Drivers set a trailer's parking brake with a push-pull valve at its left side. The valve needs a mounting under the side beam. Measure from the valve's axis, which points outward.

- The side beam's lower edge is a horizontal steel strip, 8 mm thick, with its underside 80 mm above the axis. The strip is of weldable steel, and its inner edge is free for the mounting.
- The valve sits on the mounting's outer face. Two M8 screws, 55 mm to either side of the axis, pass through its 12 mm flange; they are 20 mm long.
- Air hoses reach the valve from behind, within a 50 mm circle.
- The back is hard to reach once the trailer is built.
- Hand pull is about 200 N. A careless boot may push with 1,000 N.
- Spray and salt.
- 200 a year.

Since nobody can hold a nut behind it, the mounting carries the threads itself. The screws have 8 mm left after the valve's flange, and an 8 mm plate uses all of it: one full diameter of M8 thread.

That thickness is also strong enough. A 1,000 N push at the axis, 80 mm below the strip, bends a plate 160 mm wide to 80,000 / (160 x 8² / 6) = 47 MPa.

The plate is 160 mm wide, which leaves 25 mm outside each screw. It runs from 50 mm below the axis up to the top of the strip, 88 mm above it, so the strip's whole edge can be welded to it. A 50 mm hole in the middle lets the hoses through. The lower corners, which hang free where people reach in, are rounded to 15 mm.

It is flat S355, laser-cut and then tapped.

The part in OpenSCAD (millimetres):

```openscad
// Valve bracket.

$fn = 96;

PLATE = 8;
SIDE_Z = 880;
SIDE_EDGE = SIDE_Z + PLATE;
PARK_Z = 800;
PARK_SCREW = 55;

WIDTH = 160;
BOTTOM = -50;
TOP = SIDE_EDGE - PARK_Z;
CORNER_R = 15;

// x, z, diameter
holes = [[0, 0, 50], for (s = [-1, 1]) [s * PARK_SCREW, 0, 8]];

// Plate outline with rounded bottom corners
module outline() {
    hull() {
        for (s = [-1, 1])
            translate([s * (WIDTH / 2 - CORNER_R), BOTTOM + CORNER_R])
                circle(r = CORNER_R);
        translate([-WIDTH / 2, 0])
            square([WIDTH, TOP]);
    }
}

rotate([90, 0, 0])
    linear_extrude(height = PLATE, center = true)
        difference() {
            outline();
            for (h = holes)
                translate([h[0], h[1]])
                    circle(d = h[2]);
        }
```
